A flat cover closes the greased gear room in the side of a robot's tilting hand, and this part seals the joint. Take the tilt axis as the origin, y toward the tool. The housing face is a 57 mm radius round the origin, continued by straight sides at x = ±57 to y = 92 (corner radius 30), which then taper to x = ±40 at y = 127 (radius 6). The room opens through this face as an 86 mm bore at the origin, chamfered 0.5 mm to 87 at the face, joined to a slot 54 wide with round ends from y = -21 to 123. Six M5 screws stand at (±21.5, -43), (±41, 45) and (±32, 114). Splash outside, gear grease inside; 300 a year.

Grease and coolant call for nitrile rubber. Cut from 1 mm sheet, it needs only a simple knife. Tightened to about 0.8 mm, it is squeezed by a fifth, enough to follow two machined faces.

The outside follows the housing face, so nothing shows or catches. Inside, the slot is cut to the size of the room, which leaves 4 mm at the tip, the narrowest land away from the screws.

Round the tilt axis the opening is 80 mm, not the bore's 86. The two lower screws stand only 48 mm from the axis; with 5.5 mm holes, the smaller opening leaves 5.3 mm of rubber inside them, where 86 would leave 2.3. That makes the strip harder to tear, but it seals no better: the inner 3.5 mm hangs over the bore and its chamfer, and only 1.8 mm is squeezed. This is the joint's weakest spot, though it lies right beside the screws, where they press hardest.

CAD program (build123d, mm):

```python
"""Cover gasket."""

from typing import NamedTuple
from build123d import *

HERE = Pos(0, 0, 0)


def up(z):
    return Pos(0, 0, z)


CENTRE = ((0, 0),)
BACKLASH = 0.1  # the flanks stay as hobbed and hardened, for the shop has no gear grinder


class Gear(NamedTuple):
    module: float
    teeth: int
    z0: float
    z1: float
    backlash: float = BACKLASH

    @property
    def tip(self):
        return round(self.module * (self.teeth + 2), 1)

    @property
    def hub_bore(self):
        """Over the teeth of a hub that slides on it as a spline."""
        return round(self.module * (self.teeth - 1), 1)

    def centres(self, mate):
        return self.module * (self.teeth + mate.teeth) / 2


UPPER_GEAR, IDLER_GEAR, LOWER_GEAR = (Gear(1.5, teeth, 4, 16) for teeth in (40, 28, 24))
IDLER_AT = UPPER_GEAR.centres(IDLER_GEAR)
LOWER_CROSS = IDLER_AT + IDLER_GEAR.centres(LOWER_GEAR)
GASKET_THICK = 1
CHEEK_RADIUS = 57
CHEEK_END = 127
CHEEK_TAPER, CHEEK_TIP = 92, 40
COVER_POINTS = tuple(p for x, z in ((21.5, -43), (41, 45), (32, 114)) for p in ((x, z), (-x, z)))


def outline(points, plane=Plane.XY):
    """A closed sketch through corners (x, y) or (x, y, radius)."""
    area = sum(a[0] * b[1] - a[1] * b[0] for a, b in zip(points, [*points[1:], points[0]]))
    with BuildSketch(plane) as s:
        Polygon(*[p[:2] for p in (points if area > 0 else points[::-1])], align=None)
        for x, y, r in (p for p in points if len(p) == 3):
            fillet(s.vertices().sort_by_distance((x, y, 0))[0], r)
    return s.sketch


def discs(d, points=CENTRE):
    with BuildSketch() as s:
        with Locations(*points):
            Circle(d / 2)
    return s.sketch


def slot(length, width):
    with BuildSketch() as s:
        SlotOverall(length, width)
    return s.sketch


def pad(sketch, z0, z1, at=HERE, taper=0, mode=Mode.ADD):
    extrude(at * up(z0) * sketch, z1 - z0, taper=taper, mode=mode)


def pocket(sketch, z0, z1, at=HERE):
    pad(sketch, z0, z1, at, mode=Mode.SUBTRACT)


def cheek_outline():
    with BuildSketch() as s:
        Circle(CHEEK_RADIUS)
        side = [(CHEEK_RADIUS, 0), (CHEEK_RADIUS, CHEEK_TAPER, 30), (CHEEK_TIP, CHEEK_END, 6)]
        add(outline([*side, *((-p[0], *p[1:]) for p in reversed(side))]))
    return s.sketch


def spur_room():
    return Pos(0, IDLER_AT) * Rot(0, 0, 90) * slot(LOWER_CROSS + 54, 54)


with BuildPart() as p:
    pad(cheek_outline(), 0, GASKET_THICK)
    for opening in (spur_room(), discs(80), discs(5.5, COVER_POINTS)):
        pocket(opening, 0, GASKET_THICK)

result = p.part
```
